Beside a camping chair's arm hangs an upright cloth panel with several pockets. This one keeps a phone or wallet, up to 95 mm wide, 20 mm thick and 0.5 kg, under a rain flap. Heights are measured down from the flap's seam on the panel. The space is 120 mm wide and ends 155 mm down, at the next pocket. The flap needs the mouth about 13 mm down, and its closing patch meets the pocket's front 41 mm down and 32.5 mm off the panel. The bottom is closed by a separate floor, sewn in with a 10 mm allowance, and the mouth gets binding tape. Sun and rain; 60,000 a year.

A flat patch pocket would gape or pinch with a 20 mm wallet in it, so this one has real sides. Front and both sides are one strip of backed polyester, 1 mm thick and 141 mm high, which leaves only two upright seams. It is die cut, folded and sewn.

Outside it is 118 mm wide, which fits the 120 mm space. The front bows out gently to 32.5 mm off the panel, where the flap's patch meets it. The corners between front and sides are rounded, and 95 mm across there is still over 25 mm of depth.

At the panel each side turns inward with a 10 mm seam allowance, so the raw edges end up inside the pocket. The strip runs from 13 to 154 mm below the flap's seam, 1 mm clear of the next pocket. Top and bottom edges are cut straight for the tape and the floor.

A large phone sets the height. One 160 mm long stands on the floor 153 mm below the flap's seam, so its top is 7 mm above that seam; the flap needs about 68 mm from seam to patch and has 71 mm. A strip only 130 mm high would hold the same phone 18 mm above the seam, where it needs about 90 mm of flap, 19 mm more than there is.

The model, in CadQuery:

```python
"""Flap pocket. The panel's face is z = 0 and y points up, from the middle of the strip's height, 83.5 mm below the flap's seam."""

from itertools import pairwise
from math import asin, atan2, cos, hypot, sin
import cadquery as cq

CLOTH = 1
ALLOWANCE = 10  # of a seam, and the width of a bound edge
FLAP_POCKET = (118, 32, 141, 121, 500.5)  # width, depth, height; then where its middle sits on the chair: ahead of the rear post, above the ground


def straights(course):
    """Start and end of each straight of a course."""
    for (x0, z0, r0), (x1, z1, r1) in pairwise(course):
        a = atan2(z1 - z0, x1 - x0) - asin((r1 - r0) / hypot(x1 - x0, z1 - z0))
        yield (x0 + r0 * sin(a), z0 - r0 * cos(a)), (x1 + r1 * sin(a), z1 - r1 * cos(a))


def face_line(course, shift):
    """The straights that run beside a course, shift to its right."""
    return list(straights([(x, z, r + shift) for x, z, r in course]))


def pouch(width, depth, *_, over=0):
    """A pocket that bulges up from z = 0, with its seam allowances turned in; or a band that lies so far over it."""
    r, x = 0.4 * depth, (width - CLOTH) / 2
    half = [(x - r, 0.88 * depth - r, -r - over), (x + over - 2, CLOTH / 2 + 2, -2), (x - 2 - ALLOWANCE, CLOTH / 2, 0)]
    return [(-u, v, s) for u, v, s in half[::-1]] + [(0, depth - width, -width - over)] + half


size = FLAP_POCKET
course = pouch(*size)
width = size[2]
thickness = CLOTH

# out along one face of the cloth and back along the other
out = face_line(course, -thickness / 2)
back = [(end, start) for start, end in reversed(face_line(course, thickness / 2))]

profile = cq.Workplane("XZ").moveTo(*back[-1][1])
for side in (out, back):
    profile = profile.lineTo(*side[0][0]).lineTo(*side[0][1])
    for start, end in side[1:]:
        profile = profile.tangentArcPoint(start, relative=False).lineTo(*end)

result = profile.close().extrude(width / 2, both=True)
```
